- Keeps welding current in a torch mount from reaching a robot's wrist, and carries the torch.
- Datum: the end face of the robot's grip ring, positive toward the torch.
- Grip ring: aluminium, 84 mm outside, 62 mm bore. M4 threads, 9.5 mm deep, on a 70 mm circle at 20°, 110°, 200° and 290°; a 4 mm dowel at 245° stands 4 mm proud.
- Torch adapter: aluminium, 80 mm face with a central recess 30 mm wide and 2.5 mm deep. M5 clearance holes on a 48 mm circle at 45°, 135°, 225° and 315°, with 4.8 mm of metal under the heads; a 4 mm dowel at 0° stands 4 mm proud.
- Up to 20 mm between the two faces.
- Bending: 12 N m. The torch must go back at the same angle.
- Welding voltage, dust, warmth. 300 a year.

A bolt right through would carry the current across, so each neighbour gets its own screws, and none reaches the other side.

The disc is 80 mm across and 15 mm thick. Four M4 × 16 screws hold it to the grip ring. Their heads sit in 7 mm counterbores and end 3 mm below the adapter's face, the smallest gap between the two sides. The adapter's M5 × 16 screws go 11.2 mm into threads in the disc and stop 5.8 mm short of its far side.

At 12 N m, an M5 thread gains 4 × 12 / (4 × 0.048) = 250 N. Phenolic laminate takes that in a long thread, stands warmth and machines cleanly.

Low spigots, 61.9 and 29.9 mm across, centre the disc in the ring and the adapter on the disc. Two blind 4.02 mm holes take the dowels and keep the torch's angle. All round features are turned from laminate rod; the holes are drilled.

The part in CadQuery (millimetres):

```python
"""Insulator. No screw or dowel passes from one side to the other, so welding current can't reach the bearings.

The grip ring's end face, the brief's datum, lies at z = 73; z runs toward the torch."""

import math
import cadquery as cq

LEAD = 0.5  # lead-in chamfer
EDGE = 0.3
CLEAR = {2: 2.4, 2.5: 2.9, 3: 3.4, 4: 4.5, 5: 5.5, 6: 6.6, 8: 9}
ISO_ANGLES = range(45, 360, 90)
GRIP_END = 73
GRIP_BORE = 62
GRIP_CIRCLE = 70
GRIP_DOWEL_ANGLE = 245
GRIP_ANGLES = range(20, 360, 90)
INSULATOR_D = 80
INSULATOR_END = 88
ADAPTER_CIRCLE = 48
ADAPTER_PILOT = 30


def polar(r, angle):
    return r * math.cos(math.radians(angle)), r * math.sin(math.radians(angle))


def on_circle(d, angles):
    return [polar(d / 2, a) for a in angles]


def slip_hole(d):
    """A dowel's slip hole, with its mouth at the origin and z out of the metal."""
    d, depth = d + 0.02, d + 1
    return (
        cq.Workplane("XZ")
        .polyline([(0, 0), (d / 2, 0), (d / 2, -depth), (0, -depth - 0.3 * d)])
        .close()
        .revolve(360, (0, 0, 0), (0, 1, 0))
    )


disc = (
    cq.Workplane("XY", origin=(0, 0, GRIP_END))
    .circle(INSULATOR_D / 2)
    .extrude(INSULATOR_END - GRIP_END)
    .edges("%CIRCLE")
    .chamfer(EDGE)
)
grip_spigot = (
    cq.Workplane("XY", origin=(0, 0, GRIP_END - 2))
    .circle((GRIP_BORE - 0.1) / 2)
    .extrude(2)
    .faces("<Z")
    .edges()
    .chamfer(LEAD)
)
adapter_spigot = (
    cq.Workplane("XY", origin=(0, 0, INSULATOR_END))
    .circle((ADAPTER_PILOT - 0.1) / 2)
    .extrude(2)
    .faces(">Z")
    .edges()
    .chamfer(LEAD)
)
part = disc.union(grip_spigot).union(adapter_spigot)

# ring screws, then the adapter's tapped holes
adapter_face = cq.Workplane("XY", origin=(0, 0, INSULATOR_END))
part = (
    part.copyWorkplane(adapter_face)
    .pushPoints(on_circle(GRIP_CIRCLE, GRIP_ANGLES))
    .cboreHole(CLEAR[4], 7.5, 7)
    .copyWorkplane(adapter_face)
    .pushPoints(on_circle(ADAPTER_CIRCLE, ISO_ANGLES))
    .hole(5)
)

# ring key and adapter key
ring_key = (
    slip_hole(4)
    .rotate((0, 0, 0), (1, 0, 0), 180)
    .translate((*polar(GRIP_CIRCLE / 2, GRIP_DOWEL_ANGLE), GRIP_END))
)
adapter_key = slip_hole(4).translate((ADAPTER_CIRCLE / 2, 0, INSULATOR_END))

result = part.cut(ring_key).cut(adapter_key)
```
